Plate under a drone that carries a camera gimbal and one more instrument.
- Datum: the gimbal's pan axis, y aft.
- Hangs from four rail clamps on top: M3 at x = ±48.5, y = -24 and 66.
- Gimbal: four rubber balls, with necks for 6.5 holes in 2 mm sheet, on a 52 × 48 rectangle about the datum. Its pan motor, 30 across, passes down through the plate and must swing freely on the rubber.
- Below the plate the camera sweeps a radius of 54.
- Instrument: 1.5 kg, hung from below by four M3 screws on 60 (across) × 40, clear of that sweep. No loose nuts.
- Worst load: 56 N downward at 3 g, gimbal included.
- 60 a year.

The rubber balls button into 2 mm sheet, which settles the thickness. I laser-cut the plate from 6061 and anodise it.

The instrument has to hang behind the camera's sweep, so its holes lie at y = 68 and 108. The plate is 110 mm wide over the clamps and tapers to 76 mm at its tail, at y = 116. The four 4.2 mm holes there take clinch nuts, pressed in from above, so the screws enter from below.

The pan motor gets a 40 mm hole, which leaves 5 mm all round for it to move. A 64 × 22 mm window between gimbal and instrument lightens the plate. The instrument's 44 N at 3 g acts 22 mm behind the rear clamps, and the two strips beside the window, 46 mm together, then bend at about 28 MPa.

CAD program (build123d, mm):

```python
"""Payload carrier."""

from build123d import *

M3_CLEAR = 3.4
CLINCH_HOLE = 4.2
HANGER_X = 48.5
CARRIER_W, CARRIER_Y, CARRIER_T, CARRIER_CLAMP_Y, CARRIER_HOLE = 110, (-32, 74), 2, (-24, 66), 40
CARRIER_WINDOW_Y, CARRIER_WINDOW = 45, (64, 22, 6)
PAYLOAD_Y, PAYLOAD_HOLES, PAYLOAD_EDGE = 88, (60, 40), 8  # four M3 for a further payload, behind the camera's sweep
DAMPER_NECK = 6.5
GIMBAL_DAMPERS = (52, 48)
CUT = Mode.SUBTRACT


def corners(w, h):
    return [(x * w / 2, y * h / 2) for x in (-1, 1) for y in (-1, 1)]


def outline(points):
    """A sketch through corners (x, y) or (x, y, radius)."""
    with BuildSketch(mode=Mode.PRIVATE) as s:
        with BuildLine():
            Polyline(*[p[:2] for p in points], close=True)
        make_face()
        for p in points:
            if len(p) > 2:
                fillet(s.vertices().sort_by_distance((*p[:2], 0))[0], p[2])
    return s.sketch


CARRIER_SPOTS = [(s * HANGER_X, y) for s in (-1, 1) for y in CARRIER_CLAMP_Y]
PAYLOAD_SPOTS = [(x, PAYLOAD_Y + y) for x, y in corners(*PAYLOAD_HOLES)]

(front, back), tail = CARRIER_Y, PAYLOAD_Y + PAYLOAD_HOLES[1] / 2 + PAYLOAD_EDGE
half = [(CARRIER_W / 2, front, 5), (CARRIER_W / 2, back, 5), (PAYLOAD_HOLES[0] / 2 + PAYLOAD_EDGE, tail, 5)]
with BuildPart() as p:
    with BuildSketch():
        add(outline(half + [(-x, *rest) for x, *rest in half[::-1]]))
        with Locations((0, CARRIER_WINDOW_Y)):
            RectangleRounded(*CARRIER_WINDOW, mode=CUT)
        for d, spots in ((M3_CLEAR, CARRIER_SPOTS), (DAMPER_NECK, corners(*GIMBAL_DAMPERS)), (CLINCH_HOLE, PAYLOAD_SPOTS), (CARRIER_HOLE, [(0, 0)])):
            with Locations(*spots):
                Circle(d / 2, mode=CUT)
    extrude(amount=CARRIER_T)

result = p.part
```
